Four of these plain bearings go into each servo, 20,000 a year, to carry the ends of two hardened gear shafts. Each shaft end is 1.485 mm across and bears over about 1.5 mm of length; a 1.8 mm collar beside it takes thrust and runs 0.25 mm off the aluminium. The seats are bored 2.5 mm, in a deck 1.6 mm thick or 1.7 mm deep in a cover, and anodising then closes them by 0.008 mm. The walls round them are thin: one seat in each piece lies beside a ball bearing's seat, with 0.4 mm between them in the deck and 0.54 mm in the cover. At stall, nearly at rest, a shaft end presses with up to 170 N; running loads are lighter, at up to 1,620 rpm, with grease put in at assembly.

At stall the pressure is 170 / (1.5 × 1.5) = 76 MPa, with hardly any motion, and in running it is much lower. Phosphor bronze suits a hardened journal under that load. The bush is turned, drilled and parted from rod in one chucking, then reamed.

The outside is 2.53 mm, a firm 0.038 mm press in the anodised seat, and the body is 1.6 mm long to fill the deck. The press closes the bore and pushes on the thin walls, so the 1.5 mm bore and the ball bearing's seat beside it are sized again once the bush is in. The reamers are flat-ended, because the cover's seat is blind and ends 0.1 mm beyond the bush. The bore then gives the shaft 0.015 mm of play.

A flange 3.1 mm across and 0.2 mm thick keeps the collar off the aluminium and leaves it 0.05 mm of float. The far end has a 0.15 mm chamfer to start the press.

The part in CadQuery (millimetres):

```python
"""Pin bush."""

import cadquery as cq

LEAD_IN = 0.15
DECK_LOW, DECK = 16.3, 17.9  # heights of the deck's two faces in the servo
BUSH_BORE, BUSH_D, BUSH_L, BUSH_FLANGE_D, BUSH_FLANGE_T = 1.5, 2.5, DECK - DECK_LOW, 3.1, 0.2
BUSH_PRESS = 0.03
FLOAT = 0.05

bush = (
    cq.Workplane("XY")
    .circle(BUSH_FLANGE_D / 2)
    .extrude(BUSH_FLANGE_T)
    .faces(">Z")
    .workplane()
    .circle((BUSH_D + BUSH_PRESS) / 2)
    .extrude(BUSH_L)
    .faces(">Z")
    .edges()
    .chamfer(LEAD_IN)
    .faces(">Z")
    .workplane()
    .hole(BUSH_BORE)
    .faces("<Z")
    .edges(cq.selectors.RadiusNthSelector(0))
    .chamfer(FLOAT)
)

result = bush
```
